On a robot's turning column, a sleeved cable bundle comes from the middle, runs out sideways and then bends forward into a free loop beside the arm. Something has to carry it there.

Datum: base axis for x (forward) and y (left), the column's machined pad for height; mm.
- Pad: x −173 to −139, y −110 to −14, with two M8 threads, at x −154, y −35 and −90.
- Bundle: Ø54, centre at x −205 and height 109. It runs along y to about −180, then bends forward at a radius of 52 onto a run at y −233.
- Bought clamps: a saddle with M6 holes 76 apart, and a one-foot clip with its hole 38 from the bundle's centre. Only the front is open to a driver.
- The bundle mustn't touch a cut edge or swing outward past y −275.
- Pull of the loop: allow 100 N in any direction.
- Oil mist and dust. One per robot, 150 a year.

The bundle needs a back, a foot and a side guard. One sheet of S235, 4.76 mm thick, gives all three with two folds: laser cut, rounded at the guard, bent, painted.

The wall stands behind the bundle, 27 mm from its centre, so the clamps lie flat on it. The foot is 182 mm long and reaches 99 mm forward over the pad's two screws. The pad carries only 92 mm of that length, and the loop pulls beyond the pad's end, so only those 92 mm are counted. With 100 N at a height of 109 mm, the bend then sees 10,900 / (92 × 4.76² / 6) = 31 MPa, against a yield point of 235.

The saddle grips at y −46, over the pad. The clip at −166 only guides, just before the bend. Clinch nuts go in from behind, so one driver in front does the job.

Between the clamps the wall ends 13 mm above the bundle's centre, so the bundle rests on the flat face and not on the edge. The side flange at y −268 stands 3 mm outside the bend and keeps the loop from swinging out. It has a 5 mm hole for a cable tie.

A loop that swings out leans on the flange's front edge, at x −120. Left as a square laser cut, that would be a cut edge that the bundle mustn't touch. So the flange's inner edges at the front, along the top and under its front part are rounded to a radius of 2 mm, in the flat sheet, before bending and painting. Only the step behind that part stays square at the bottom: the bundle passes over 30 mm above it.

The part in build123d (millimetres):

```python
"""Cable bracket. Its x is the brief's y, its y is the height over the pad, and its z runs forward from the wall's back, which is at the brief's x of -236.76.
The comments beside the bracket's own sizes name the brief's y, and call the height z."""

import math
from collections import namedtuple
from dataclasses import dataclass
from build123d import *

LEAD_IN = 0.5
CUTTER_R = 10  # the corners of milled flats
Thread = namedtuple("Thread", "pitch clear head sink")
M = {3: Thread(0.5, 3.4, 5.5, 6.5), 4: Thread(0.7, 4.5, 7, 8), 5: Thread(0.8, 5.5, 8.5, 10), 6: Thread(1, 6.6, 10, 11), 8: Thread(1.25, 9, 13, 15),
     10: Thread(1.5, 11, 16, 18), 12: Thread(1.75, 13.5, 18, 20), 16: Thread(2, 17.5, 24, 26), 20: Thread(2.5, 22, 30, 33)}


def both_sides(spots):
    return [(u, side * v) for u, v in spots for side in (1, -1)]


def facing(way, at, u=0, v=0):
    """The plane at that coordinate which looks along way ("+X" to "-Z"); u and v shift its origin along the other two axes."""
    sign, k = (1 if way[0] == "+" else -1), "XYZ".index(way[1])
    origin = [u, v]
    origin[k:k] = [at]
    return Plane(origin, x_dir=(0, 1, 0) if k == 0 else (1, 0, 0), z_dir=[sign * (i == k) for i in range(3)])


@dataclass
class Holes:
    """Like holes that go in from a plane. A thread is drawn at its major diameter; a counterbore has its floor on the plane and is open for rise above it."""
    plane: Plane
    spots: list
    d: float
    depth: float
    kind: str = "drill"  # "drill", "tap" or "ream"
    through: bool = False
    sink: float = 0
    rise: float = 0
    pitch: float = 0
    drilled: float = 0  # the depth of the drill under a thread or a reamed hole
    notches: list = ()  # the angle toward which each counterbore is open

    def __post_init__(self):
        if self.kind == "tap":
            self.pitch = self.pitch or M[self.d].pitch
        self.core = round(self.d - self.pitch + 1e-6, 1) if self.kind == "tap" else self.d - 0.2 * (self.kind == "ream")
        self.drilled = self.drilled or self.depth + (0 if self.through or self.kind == "drill" else 2.5 * self.pitch + 0.5 if self.kind == "tap" else 1)


def cleared(plane, spots, m, grip, rise=0, sink=0):
    """Clearance holes for screws whose heads bear on the plane."""
    return Holes(plane, spots, M[m].clear, grip, through=True, sink=(sink or M[m].sink) * bool(rise), rise=rise)


@dataclass
class Flat:
    """A milled flat or slot: a rectangle with round corners about the plane's origin."""
    plane: Plane
    length: float
    width: float
    corner: float = CUTTER_R


class Round(float):
    """The radius of a rounded corner in a turned shape."""


PLATE_T, PLATE_R = 4.76, 5
S_MOTOR_Z = 331
BRACKET_SCREWS = [(-154, -35), (-154, -90)]
SLEEVE_R = 27
CLAMP_HOLES = 38
CLINCH_HOLE = 8.7
SADDLE_HOLES, CLIP_HOLE = both_sides([(0, CLAMP_HOLES)]), [(0, -CLAMP_HOLES)]
LOOP_X = -205
LOOP_Z = 440
BRACKET_SADDLE = -46
BRACKET_CLIP = -166
BRACKET_WALL = [(-200, 7), (-18, 7), (-18, 78), (36, 78), (36, 158), (-66, 158), (-66, 122), (-156, 122), (-162, 128), (-245, 128), (-245, 30), (-200, 30)]  # y, and z over the pad
BRACKET_FLOOR, BRACKET_SIDE = 99, (-268, 117, (38, 119), (54, 18))  # the side: its y, length, the ends of its bend, its lower step
BRACKET_TIE_HOLE = (108, 76, 5)  # in the side, for a cable tie: its height over the pad, its place along the side, its diameter
BRACKET_ROUND = 2  # the radius of the side's inner edges, on which the loop leans


def chamfered(points):
    """The (radius, z) corners of a turned shape. A third number chamfers that corner; a Round gives the two ends of its arc."""
    corners = []
    for before, (r, z, *edge), after in zip(points[-1:] + points, points, points[1:] + points[:1]):
        corners += [(r + (p[0] - r) * edge[0] / math.dist(p[:2], (r, z)), z + (p[1] - z) * edge[0] / math.dist(p[:2], (r, z))) for p in (before, after)] if edge else [(r, z)]
    return corners


def half_section(points):
    with BuildSketch(Plane.XZ) as sketch:
        with BuildLine():
            Polyline(*chamfered([corner[:2] if isinstance(corner[-1], Round) else corner for corner in points]), close=True)
        make_face()
        for r, z, radius in (corner for corner in points if isinstance(corner[-1], Round)):
            fillet(vertices().sort_by_distance((r, z, 0))[0], radius)
    return sketch.sketch


def turned(points):
    with BuildPart() as part:
        revolve(half_section(points), Axis.Z)
    return part.part


def hole_tools(h):
    r, core, past = h.d / 2, h.core / 2, 0.5 * h.through
    points = [(0, h.rise), (h.sink / 2, h.rise), (h.sink / 2, 0), (r, 0)] if h.sink else [(0, h.rise), (r, h.rise)]
    points.append((r, -h.depth - past))
    if h.drilled > h.depth:
        points += [(core, -h.depth), (core, -h.drilled)]
    points.append((0, -h.drilled - (past or core * math.tan(math.radians(31)))))
    tool = turned(points)
    if h.notches:
        tool += Solid.make_box(h.sink, h.sink, h.rise, Plane((0, -h.sink / 2, 0)))
    return [tool.moved(h.plane.location * Pos(*spot) * Rot(0, 0, turn)) for spot, turn in zip(h.spots, h.notches or [0] * len(h.spots))]


def seat_tool(seat):
    points, z = [(0, seat.clear)] + ([(seat.face, seat.clear), (seat.face, 0)] if seat.face else []), 0
    for k, (r, depth) in enumerate(seat.steps):
        if k == seat.pilot:
            points += [(r + LEAD_IN, seat.clear)] * (len(points) == 1) + [(r + LEAD_IN, z), (r, z - LEAD_IN)]
        else:
            points.append((r, z if len(points) > 1 else seat.clear))
        z = -depth
        points.append((r, z))
    return turned(points + [(0, z)]).moved(seat.plane.location)


def flat_tool(flat):
    with BuildPart() as tool:
        with BuildSketch(flat.plane):
            if flat.corner < flat.width / 2:
                RectangleRounded(flat.length, flat.width, flat.corner)
            else:
                SlotOverall(flat.length, flat.width)
        extrude(amount=20)
    return tool.part


def machine(work):
    """Takes the flats, seats and holes off the part that is being built."""
    for feature in work:
        if not isinstance(feature, Holes):
            add(flat_tool(feature) if isinstance(feature, Flat) else seat_tool(feature), mode=Mode.SUBTRACT)
    add([tool for feature in work if isinstance(feature, Holes) for tool in hole_tools(feature)], mode=Mode.SUBTRACT)


BRACKET_AT = facing("+X", LOOP_X - SLEEVE_R - PLATE_T, 0, S_MOTOR_Z)
BRACKET_NUTS = Holes(facing("-Z", 0), [(y + u, S_MOTOR_Z - LOOP_Z - v) for y, spots in ((BRACKET_SADDLE, SADDLE_HOLES), (BRACKET_CLIP, CLIP_HOLE)) for u, v in spots], CLINCH_HOLE, PLATE_T, through=True)


def flange_section(length, t, r):
    """A flange that is folded up at the origin, from a sheet that lies toward +x."""
    outer = r + t
    with BuildSketch() as section:
        with BuildLine():
            Polyline((0, outer), (0, length), (t, length), (t, outer))
            RadiusArc((t, outer), (outer, t), -r)
            Polyline((outer, t), (outer + 15, t), (outer + 15, 0), (outer, 0))
            RadiusArc((outer, 0), (0, outer), outer)
        make_face()
    return section.sketch


side_y, side_l, (side_0, side_1), (step_at, step_to) = BRACKET_SIDE
floor_0, floor_1 = BRACKET_WALL[0][0], BRACKET_WALL[1][0]
with BuildPart() as bracket:
    # The side comes first, so that its edges are rounded before the wall joins it
    extrude(Pos(side_y, side_0) * (Plane.XZ * flange_section(side_l, PLATE_T, PLATE_R)), side_1 - side_0, dir=(0, 1, 0))
    with Locations((side_y, step_to, step_at)):
        Box(PLATE_T, side_0 - step_to, side_l - step_at, align=Align.MIN)
    inner = [edge for edge in edges() if abs(edge.center().X - side_y - PLATE_T) < 0.01]
    fillet([edge for edge in inner if max(edge.center().Z - side_l, edge.center().Y - side_1, step_to - edge.center().Y) > -0.01], BRACKET_ROUND)  # front, top and bottom
    with BuildSketch():
        Polygon(*[(y, max(z, PLATE_R + PLATE_T)) for y, z in BRACKET_WALL], align=None)
    extrude(amount=PLATE_T)
    extrude(Plane.YZ.offset(floor_0) * flange_section(BRACKET_FLOOR, PLATE_T, PLATE_R), floor_1 - floor_0, dir=(1, 0, 0))
    machine([BRACKET_NUTS, cleared(facing("+Y", PLATE_T), [(y, BRACKET_AT.origin.X - x) for x, y in BRACKET_SCREWS], 8, PLATE_T),
             Holes(facing("+X", side_y + PLATE_T), [BRACKET_TIE_HOLE[:2]], BRACKET_TIE_HOLE[2], PLATE_T, through=True)])

result = bracket.part
```
